Three equal planets link the sun and the fixed ring of a 4:1 gearbox; at 1,500 gearboxes a year that makes 4,500. The sun has 27 teeth and the ring 81, module 0.8, 20°, at 21.6 mm centre distance, with faces 18 mm wide. Each mesh carries 887 N steadily and double in a rare stop, in both directions. The planet turns on a hard pin of 12.035 mm at its largest, over 28 loose needles of 1.5 x 15.8 mm that need 0.005 mm of play. Fixed-spaced washers, 18 mm outside, stand 16.2 mm apart at its ends and must also keep the needles in. Each mesh should have about 0.04 mm of backlash, shared equally by the two wheels. It runs in grease; the shop cannot grind or hone teeth after hardening.

The ratio and centre distance leave 27 teeth on a 21.6 mm pitch circle. Contact with the sun reaches about 1,320 MPa once uneven sharing is counted, so the teeth need a hard skin: 16MnCr5, cased 0.2 mm deep, a quarter of the module, which leaves the tooth cores tough.

The teeth are hobbed to final size before hardening and thinned by 0.02 mm, half the backlash of each mesh. Distortion stays in them, so the backlash must absorb it.

The needles run straight on the bore, which is ground after hardening together with the end faces: 12.035 + 2 x 1.5 + 0.005 = 15.04 mm. That leaves 2.3 mm of steel under the tooth roots, where a separate bearing ring would take most of it. The width of 16 mm leaves 0.1 mm to each washer, and the washers overlap the bore enough to shut the needles in.

CAD program (CadQuery, mm):

```python
"""Planet, built about its own axis, Z.

z = 0 is the gearbox's output mounting face and +Z runs toward the motor, so the planet begins at z = 57.3.
Names that end in _AT are stations on Z.
"""

import math
import cadquery as cq

LEAD = 0.5  # chamfer at the ends of the teeth
MOUTH = 0.3  # countersinks and small chamfers
PIN_FIT = 0.035
CARRIER_BEARING_W = 13  # 6006-2RS C4
PIN_CLIP_D = 12  # DIN 471
WASHER_T = 1.2  # hardened support washer, form S
NEEDLE_D = 1.5
NEEDLE_PLAY = 0.005  # on the pin's largest diameter, set by needles in grades of 0.002
MODULE, PRESSURE_ANGLE = 0.8, 20
PLANET_TEETH = 27
THINNED = 0.02  # off each wheel's teeth: 0.04 of backlash a mesh; with the needles' play, 8.4 arcmin at the output
PLANET_W = 16
PLANET_TIP_D = MODULE * (PLANET_TEETH + 2)
CARRIER_BEARING_AT = 28
SHOULDER_AT = CARRIER_BEARING_AT + CARRIER_BEARING_W
CARRIER_AT = SHOULDER_AT + 1
CARRIER_T = 14
CARRIER_BACK_AT = CARRIER_AT + CARRIER_T
PIN_HOLE_D = PIN_CLIP_D
PIN_D = PIN_HOLE_D + PIN_FIT
PLANET_PLAY = 0.1  # to each washer
PLANET_AT = CARRIER_BACK_AT + WASHER_T + PLANET_PLAY
PLANET_BORE = PIN_D + 2 * NEEDLE_D + NEEDLE_PLAY


def polar(r, angle):
    return r * math.cos(angle), r * math.sin(angle)


def flank(teeth, thickness, r_from, r_to, steps=6):
    """Radius and half angle along the involute of an outside tooth with that thickness at the pitch circle."""
    alpha, pitch_r = math.radians(PRESSURE_ANGLE), MODULE * teeth / 2
    base_r = pitch_r * math.cos(alpha)
    first, last = (math.sqrt(max((r / base_r) ** 2 - 1, 0)) for r in (r_from, r_to))
    rolls = [first + (last - first) * k / steps for k in range(steps + 1)]
    return [(base_r * math.hypot(1, t), thickness / (2 * pitch_r) + math.tan(alpha) - alpha - t + math.atan(t)) for t in rolls]


def tooth_gap(side, root_r):
    """The outline of one gap about +X; side is its upper flank, starting at the root."""
    upper, lower = [polar(r, a) for r, a in side], [polar(r, -a) for r, a in side]
    return (
        cq.Workplane("XY")
        .spline(upper)
        .lineTo(*lower[-1])
        .spline(lower[-2::-1], includeCurrent=True)
        .threePointArc((root_r, 0), upper[0])
        .close()
    )


def pinion_gaps(teeth, at, width):
    """All gaps of a hobbed wheel, with a tooth on +X."""
    pitch_r = MODULE * teeth / 2
    tooth = flank(teeth, math.pi * MODULE / 2 - THINNED, pitch_r - 0.8 * MODULE, pitch_r + 1.2 * MODULE)
    outline = tooth_gap([(r, math.pi / teeth - a) for r, a in tooth], pitch_r - 1.25 * MODULE)
    gap = outline.extrude(width).translate((0, 0, at)).val()
    return cq.Workplane("XY").polarArray(0, 180 / teeth, 360, teeth).eachpoint(lambda loc: gap.moved(loc))


planet = (
    cq.Workplane("XY", origin=(0, 0, PLANET_AT))
    .circle(PLANET_TIP_D / 2)
    .circle(PLANET_BORE / 2)
    .extrude(PLANET_W)
    .edges(cq.selectors.RadiusNthSelector(0))
    .chamfer(MOUTH)
    .edges(cq.selectors.RadiusNthSelector(-1))
    .chamfer(LEAD)
    .cut(pinion_gaps(PLANET_TEETH, PLANET_AT, PLANET_W))
)

result = planet
```
